A wheeled outdoor robot needs one lengthwise member low in its welded frame, to link the front suspension to the floor. Measured from the front axle, it starts at the face of a cross tube 90 mm ahead and lies on two 20 mm wide cross tubes centred 260 and 430 mm behind, whose tops are 136 mm above ground. Two plates stand astride it, 69 mm ahead of the axle and 70 mm behind it, and each presses it down with 1.6 kN over bumps. On its top stand a steering bearing's boss of 28 mm at 175, a steering stop at 217, and a battery tray from 270 to 420. The battery's two straps pass under it at 301 and 389. The suspension's pivot tubes leave 64 mm between them. The frames are built 50 a year.

The plates set the section. Taken as a beam from the front tube to the first floor tube, a span of 340 mm, the spine bends with 153 N m at the rear plate. A tube of 20 x 20 x 1.5 would see 252 MPa there, past the yield of S235. Laid flat, a tube of 40 x 20 x 1.5 sees 136 MPa, and it stays well inside the 64 mm between the pivot tubes.

The flat side also gives a 28 mm boss and the steering stop a full seat to be welded to, and it keeps the battery low. The length is 530 mm, so the rear end finishes flush with the last cross tube. Both ends are sawn square. No holes are needed, since the straps pass round it and every other neighbour is welded on. Powder coating follows with the whole frame.

The part in build123d (millimetres):

```python
"""Spine. x runs rearward from its front end, 90 ahead of the front axle; z runs up from the tube's axis, 146 above ground."""

import math
from build123d import *

def tan(degrees):
    return math.tan(math.radians(degrees))


TUBE, TUBE_WALL, TUBE_R = 20, 1.5, 2
NOSE_Y = -100
HOOP_Y = (260, 430)
SPINE_W, SPINE_L = 40, HOOP_Y[1] - NOSE_Y
CUT = Mode.SUBTRACT
length = SPINE_L
start = 0
end = 0
width = SPINE_W
wall = TUBE_WALL

with BuildPart() as tube:
    with BuildSketch(Plane.YZ.offset(-width)):
        RectangleRounded(width, TUBE, TUBE_R + wall - TUBE_WALL)
        RectangleRounded(width - 2 * wall, TUBE - 2 * wall, TUBE_R - TUBE_WALL, mode=CUT)
    extrude(amount=length + 2 * width)
    split(bisect_by=Plane((0, 0, 0), z_dir=(1, -tan(start), 0)))
    split(bisect_by=Plane((length, 0, 0), z_dir=(-1, tan(end), 0)))

result = tube.part
```
